Needed 100 times a year, this open-topped case holds the electronics of a classroom robot arm and fixes to the arm's base. With the arm's turning axis at table level as datum, the base ends at x 30 and offers two grooves under its floor, 9.4 wide and 3 high, with screw holes at x 22, y ±15; the turntable sweeps radius 50 above z 29, and four servo leads arrive at y -25 to -5, z 13 to 25, and need strain relief. Inside go a main board (70 x 62, underside z 8, holes at x 78, y -42 and 11.5, and x 139.5, y -24.5 and 11.5) and a key board (80 x 22, underside z 26.6, holes at x 79.7 and 120.9, y 26 and 41); the power jack, 9 x 11, has its mouth at x 133.5, y -49.5, z 15, the USB socket faces -y at x 118, z 24.2, and a snap lid closes the top at z 37.

The boards set the inside and the turntable sets the near wall. The case starts at x 52.5, which is 2.5 mm clear of the sweep, and measures 94 x 99 x 37 mm with 2 mm walls and floor. It is printed in PLA, floor down, so the ports are only short bridges.

A low yoke, 4.4 mm high, spans the gap to the base. Two tongues, 3 mm thick, run on under the base's floor, and a countersunk screw holds each from below.

Bosses of 6 mm diameter carry both boards at their heights. The jack's port is 10 x 12.4 mm and lets its mouth sit flush with the wall, so any plug goes fully home. The USB port is 13.5 mm round, because the plug's grip has to enter the wall to reach the socket.

Just inside the lead opening stands a saddle with a slot for a cable tie, which keeps pulls off the plugs. Two shallow grooves under the rim hold the lid's catches.

CAD program (FreeCAD, mm):

```python
"""Box."""

import FreeCAD as App
import Part
from FreeCAD import Vector

FIT = 0.2                        # play a side between printed pieces
M3_CLEAR = 3.4
SMALL_PILOT = 1.75
BASE_W = 69
WALL = 2
FLOOR = 2
BASE_X = -4.5                    # the servo lies lengthwise, so the base's middle is ahead of its shaft
BASE_REAR = BASE_X + BASE_W / 2
FOOT_T = 4.4
BOX_X0, BOX_L, BOX_W, BOX_H, BOX_ROUND = 52.5, 94, 99, 37, 5
BOX_X = BOX_X0 + BOX_L / 2
YOKE_W, YOKE_BAR, YOKE_OPENING, YOKE_ROUND = 88, 8, 70, 9
TONGUE_W, TONGUE_T, TONGUE_SCREWS = 9, 3, [(22, -15), (22, 15)]  # tongues and screws tie the box to the base
GATE_Y, GATE_W, GATE_Z, GATE_H = -15, 21, 13, 12                 # openings for the leads
LANE_Z = GATE_Z + 7
TIE_X, TIE_W, TIE_T, BUNDLE, SADDLE_T = 60, 2.5, 1, (5.6, 4), 2.4   # a tie holds the four servo leads on a saddle in the box
SADDLE_TOP = LANE_Z - BUNDLE[1] / 2
JACK_X = 133.5
JACK_PORT = (10, 12.4)
JACK_PORT_Z = 15
USB_X, USB_PORT_D, USB_PORT_Z = 118, 13.5, 24.2
BARB, BARB_L, BARB_Z = 0.7, 24, BOX_H - 3.4                      # lid catches, ramped both ways so that the lid pulls off
KEY_X0 = 69.4
KEY_PITCH = 20.6
KEY_Y = 33.5
KEY_COUNT = 4
MAIN_AT = (108.5, -15.5, 8)
MAIN_HOLES = [(-30.5, -26.5), (31, -9), (-30.5, 27), (31, 27)]
KEYS_AT = (KEY_X0 + KEY_PITCH * (KEY_COUNT - 1) / 2, KEY_Y, 26.6)
KEYS_HOLES = [(i * KEY_PITCH, j * 7.5) for i in (-1, 1) for j in (-1, 1)]


def block(x, y, z, length, width, height):
    """A box centred on x and y that stands on z."""
    return Part.makeBox(length, width, height, Vector(x - length / 2, y - width / 2, z))


def uprights(shape):
    return [e for e in shape.Edges if e.BoundBox.ZLength > 0.01]


def prism(points, length):
    """A closed outline through the points, extruded along x."""
    return Part.Face(Part.makePolygon(points + points[:1])).extrude(Vector(length, 0, 0))


def row(count, pitch):
    return [(k - (count - 1) / 2) * pitch for k in range(count)]


def lead_gate(roof):
    """roof: -1 or 0, the upper or the lower edge, whichever is printed last and has to bridge."""
    y0, y1 = GATE_Y - GATE_W / 2, GATE_Y + GATE_W / 2
    c = 5.5
    if roof == -1:
        sill, top, shoulder = GATE_Z, GATE_Z + GATE_H, GATE_Z + GATE_H - c
    else:
        sill, top, shoulder = GATE_Z + GATE_H, GATE_Z, GATE_Z + c
    outline = [(y0, sill), (y1, sill), (y1, shoulder), (y1 - c, top), (y0 + c, top), (y0, shoulder)]
    return prism([Vector(BOX_X0, y, z) for y, z in outline], WALL)


box = block(BOX_X, 0, 0, BOX_L, BOX_W, BOX_H)
box = box.makeFillet(BOX_ROUND, uprights(box))
box = box.makeChamfer(1.8, [e for e in box.Edges if e.CenterOfMass.z < 0.01])

# Yoke that holds the box off the base
yoke_x = BASE_REAR + FIT
yoke = Part.makeBox(BOX_X0 + BOX_ROUND - yoke_x, YOKE_W, FOOT_T, Vector(yoke_x, -YOKE_W / 2, 0))
yoke = yoke.makeFillet(YOKE_ROUND, [e for e in uprights(yoke) if e.CenterOfMass.x < yoke_x + 0.01])
yoke = yoke.cut(Part.makeBox(BOX_X0, YOKE_OPENING, FOOT_T, Vector(yoke_x + YOKE_BAR, -YOKE_OPENING / 2, 0)))
tongues = [block(x + TONGUE_W / 2, y, 0, 2 * TONGUE_W, TONGUE_W, TONGUE_T) for x, y in TONGUE_SCREWS]
box = box.multiFuse([yoke] + tongues).removeSplitter()
for x, y in TONGUE_SCREWS:
    box = box.cut(Part.makeCylinder(M3_CLEAR / 2, TONGUE_T, Vector(x, y, 0)))
    box = box.cut(Part.makeCone(3.2, M3_CLEAR / 2, 3.2 - M3_CLEAR / 2, Vector(x, y, 0)))

inside = block(BOX_X, 0, FLOOR, BOX_L - 2 * WALL, BOX_W - 2 * WALL, BOX_H)
box = box.cut(inside.makeFillet(BOX_ROUND - WALL, uprights(inside)))

# Bosses under both boards
for (x0, y0, top), holes in ((MAIN_AT, MAIN_HOLES), (KEYS_AT, KEYS_HOLES)):
    depth = min(top - 0.6, 7)
    for x, y in holes:
        box = box.fuse(Part.makeCylinder(3, top - FLOOR, Vector(x0 + x, y0 + y, FLOOR)))
        box = box.cut(Part.makeCylinder(SMALL_PILOT / 2, depth, Vector(x0 + x, y0 + y, top - depth)))

# Saddle for the leads' tie
saddle = block(TIE_X, GATE_Y, FLOOR, TIE_W + 5, BUNDLE[0], SADDLE_TOP - FLOOR)
saddle = saddle.cut(block(TIE_X, GATE_Y, SADDLE_TOP - SADDLE_T - 2 * TIE_T, TIE_W + 0.7, BUNDLE[0], 2 * TIE_T))
box = box.fuse(saddle).removeSplitter()

# Ports for the 5.5 x 2.1 supply plug and the USB lead
box = box.cut(Part.makeBox(JACK_PORT[0], WALL, JACK_PORT[1],
                           Vector(JACK_X - JACK_PORT[0] / 2, -BOX_W / 2, JACK_PORT_Z - JACK_PORT[1] / 2)))
box = box.cut(Part.makeCylinder(USB_PORT_D / 2, WALL, Vector(USB_X, -BOX_W / 2, USB_PORT_Z), Vector(0, 1, 0)))
box = box.cut(lead_gate(-1))

# Grooves for the lid's catches
groove_l = BARB_L + 2
r = BARB + FIT
for y in row(2, BOX_W - 2 * WALL - 2 * FIT):
    diamond = [(y + r, BARB_Z), (y, BARB_Z + r), (y - r, BARB_Z), (y, BARB_Z - r)]
    box = box.cut(prism([Vector(BOX_X - groove_l / 2, v, w) for v, w in diamond], groove_l))

result = box.removeSplitter()
Part.show(result)
```
